This part holds the bearing on which an undriven track arm swings, at two corners of a tracked robot: 120 a year. Measure z outward from the arm's mounting face.

- The hull side is 12 mm plate, from z = -17 to -5, with a 143.06 mm bore. The part goes in from inside the hull.
- The bearing is a crossed roller type, 100 x 125 x 13, with its outer face at z = -9.
- A 143 mm retainer clamps its outer ring from outside with twelve M4 screws on a 134 mm circle. They reach 9.5 mm past z = -9.
- Behind comes a gearmotor with a 152 mm square flange, a 110 mm pilot 2.5 mm high, and M8 threads at (±68, ±49) and (±49, ±68). The hull side has holes to match. Its shaft passes through the middle.

The wheel puts up to 1,300 N on the axle, 169 mm outboard of z = 0. Expect rain and mud outside.

The wheel load acts 184.5 mm from the bearing's middle, so the case passes 1,300 × 0.1845 = 240 N m into the hull side. A broad flange does that: 152 mm square like the gearmotor's, 12 mm thick, flat against the plate's inner face.

From it an 8 mm long neck of 143 mm stands in the hull's bore and centres the unit. The bearing seat starts at the neck's end and runs 13 mm deep, 5 mm of it into the flange, which leaves 7 mm of metal behind. The outer ring rests there on a ledge; the bore inside it is relieved, then closes to 110 mm for the gearmotor's pilot.

The eight holes are plain 9 mm, so one set of screws from outside clamps hull, case and gearmotor together. Twelve blind M4 threads take the retainer.

Rain can creep round the neck and past the screw heads into the plain holes. So both faces of the flange, toward hull and gearmotor, get flange sealant when the unit goes in. The eight screws get thread lock, which also seals their threads, since these run right through the gearmotor's flange.

I mill it from a 6061-T6 block. Seat and neck are cut in one set-up, so that the axle stands true to the hull's bore.

CAD program (OpenSCAD, mm):

```openscad
// Pivot case. The screws that hold it to the hull side pass through it into the traction gearmotor, whose pilot stands in its bore.

$fn = 96;
eps = 0.01;
round_fn = 288;  // for the large diameters

PITCH = 0.7;  // M4
CLEAR = 9;  // M8
LEAD = 0.5;  // lead-in chamfer
HULL_HALF = 127;
SIDE_T = 12;
HULL_IN = HULL_HALF - SIDE_T;
ARM_IN = 132;
CASE_FLANGE = 152;
CASE_FLANGE_T = 12;
CASE_SCREW = [68, 49];

// Sizes of the joint drive. Its output face is z = 0, and the rest lies behind
pilot = 110;
ring = [100, 125, 13];  // bore, diameter and width
retainer_t = 6.5;
neck = 143;  // diameter of the retainer, and of what carries it
retainer_circle = 134;
retainer_bolts = 12;
retainer_bolt = [4, 16];  // thread and length
retainer_top = -2.5;

face = retainer_top - retainer_t;  // of the piece that carries the bearing
ring_z = face - ring[2];
boss_z = ring_z - 3;

wall = HULL_IN - ARM_IN;
PIVOT_BACK = wall - CASE_FLANGE_T;


module drill(d, depth) {
    translate([0, 0, -depth - eps])
        cylinder(d = d, h = depth + 2 * eps);
}

// A blind thread for a screw that goes in by reach, with the tap drill's hole and point under it.
module tap(m, reach) {
    core = (m - PITCH) / 2;
    depth = reach + 2 * PITCH;
    floor_z = depth + 2 * PITCH;
    rotate_extrude()
        polygon([
            [0, eps], [m / 2, eps], [m / 2, -depth], [core, -depth],
            [core, -floor_z], [0, -floor_z - core * tan(31)]
        ]);
}

module retainer_screws() {
    for (k = [0 : retainer_bolts - 1])
        rotate([0, 0, 360 * k / retainer_bolts])
            translate([retainer_circle / 2, 0, face])
                children();
}

// The seat of a crossed roller bearing, its retainer's threads, and the bore behind it.
module ring_seat(through) {
    race = ring[1] / 2;
    relief = (ring[0] + ring[1]) / 4 + 1;
    rotate_extrude($fn = round_fn)
        polygon([
            [0, face + eps], [race + LEAD + eps, face + eps],
            [race, face - LEAD], [race, ring_z],
            [relief, ring_z], [relief, boss_z - 1],
            [pilot / 2, boss_z - 1], [pilot / 2, through - eps],
            [0, through - eps]
        ]);
    retainer_screws()
        tap(retainer_bolt[0], retainer_bolt[1] - retainer_t);
}

module axle_screws(z) {
    for (c = [CASE_SCREW, [CASE_SCREW[1], CASE_SCREW[0]]], a = [-1, 1], b = [-1, 1])
        translate([a * c[0], b * c[1], z])
            children();
}

// Its square flange lies against the hull side's inner face, and its neck in the side's bore; z = 0 is the output face
module axle_case(back) {
    radius = 10;
    translate([0, 0, back])
        linear_extrude(CASE_FLANGE_T)
            offset(r = radius)
                square(CASE_FLANGE - 2 * radius, center = true);
    rotate_extrude($fn = round_fn)
        polygon([
            [0, face], [neck / 2 - LEAD, face], [neck / 2, face - LEAD],
            [neck / 2, wall - 1], [0, wall - 1]
        ]);
}


difference() {
    axle_case(PIVOT_BACK);
    ring_seat(PIVOT_BACK);
    axle_screws(PIVOT_BACK + CASE_FLANGE_T)
        drill(CLEAR, CASE_FLANGE_T);
}
```
